Each hip of a walking toy has a visible ring that surrounds the leg's hub and keeps fingers out. One design must serve all four hips: 800,000 a year.

Measure from the hip axis, and outward from the toy's middle plane. The body has a Ø39.2 pocket with its floor at 22.6 mm and a wall 1.6 mm thick behind it. A link's eyes sweep that wall's inner face, out to 12.7 mm radius at the front hip and 15.6 mm at the rear, and its bar crosses the face further out, so nothing may stand proud there. A body collar, up to Ø17.2, rises through the ring.

The hub starts at 24.2 mm with Ø26.4. It rounds out from Ø26.6 at 27.8 mm, through about Ø29.2 at 29 mm, to Ø30.4 at 32 mm. At the front it circles at 2.5 mm radius. The gap must never take a 5 mm rod. When a paw is pushed outward, the hub's edge should land on the ring after 0.2 mm, with up to 140 N.

A straight wall is ruled out. It must stand about 2.9 mm off the hub to clear the orbit, and would open to 2.9 + 2.5 = 5.4 mm on the far side. So the wall goes straight up only to 27.3 mm, then slopes outward at 45° into a rounded rim. Measured across that slope to the flaring hub, the gap is at most 4.4 mm.

The floor is 1.4 mm thick and ends at 24.0 mm, which leaves the 0.2 mm asked for. The body's wall backs it, so the 140 N only squeezes it. The hole is Ø17.6, clear of the collar.

Three Ø3 pegs at 13.5 mm radius pass through the wall. Their ends are melted into countersinks and finish flush, so the link can sweep over them. ABS moulds and stakes well, and the ring draws straight along its axis.

CAD program (CadQuery, mm):

```python
"""Hip ring, drawn as fitted: its three pegs are heat-staked flush with the inside of the body's wall.

For the mould, set staked to False: the pegs are then plain, and stand 0.38 mm past the wall to fill their countersinks.
"""

import math
import cadquery as cq

STAKE = 0.7  # height of a heat-staked head
WALL = 1.6
RING_D, RING_RIM, RING_TOP, RING_SEAT, RING_FLOOR, RING_HOLE = 39, 2.2, 29, 22.6, 1.4, 17.6
RING_DISH, DISH_ANGLE = (16.2, 27.3), 45  # the dish reaches in under the hub, so that the gap round its orbit stays under 5 mm and takes no finger (ASTM F963)
RING_PEG_D, RING_PEG_R, RING_PEG_ANGLES = 3, 13.5, (30, 150, 270)
HIP_WALL = RING_SEAT - WALL


def polar(length, angle, center=(0, 0)):
    return (center[0] + length * math.cos(math.radians(angle)), center[1] + length * math.sin(math.radians(angle)))


staked = True

r, rim = RING_D / 2, RING_RIM / 2
bead = (r - rim - 0.1, RING_TOP - rim)
ring = (
    cq.Workplane("XZ")
    .moveTo(*polar(rim, 0, bead))
    .threePointArc(polar(rim, (90 + DISH_ANGLE) / 2, bead), polar(rim, 90 + DISH_ANGLE, bead))
    .lineTo(*RING_DISH)
    .lineTo(RING_DISH[0] - 0.1, RING_SEAT + RING_FLOOR)
    .lineTo(RING_HOLE / 2, RING_SEAT + RING_FLOOR)
    .lineTo(RING_HOLE / 2, RING_SEAT)
    .lineTo(r, RING_SEAT)
    .close()
    .revolve(360, (0, 0), (0, 1))
)

pegs = cq.Workplane("XY", origin=(0, 0, HIP_WALL)).pushPoints([polar(RING_PEG_R, angle) for angle in RING_PEG_ANGLES])
ring = ring.union(pegs.circle(RING_PEG_D / 2).extrude(RING_SEAT + 0.5 - HIP_WALL))

# The countersunk head of a heat-staked peg
stake_head = cq.Solid.makeCone(RING_PEG_D / 2 + STAKE, RING_PEG_D / 2, STAKE)
if staked:
    ring = ring.union(pegs.eachpoint(stake_head, useLocalCoordinates=True))
else:
    stock = stake_head.Volume() / (math.pi * RING_PEG_D ** 2 / 4) - STAKE
    ring = ring.union(pegs.circle(RING_PEG_D / 2).extrude(-stock))

result = ring
```
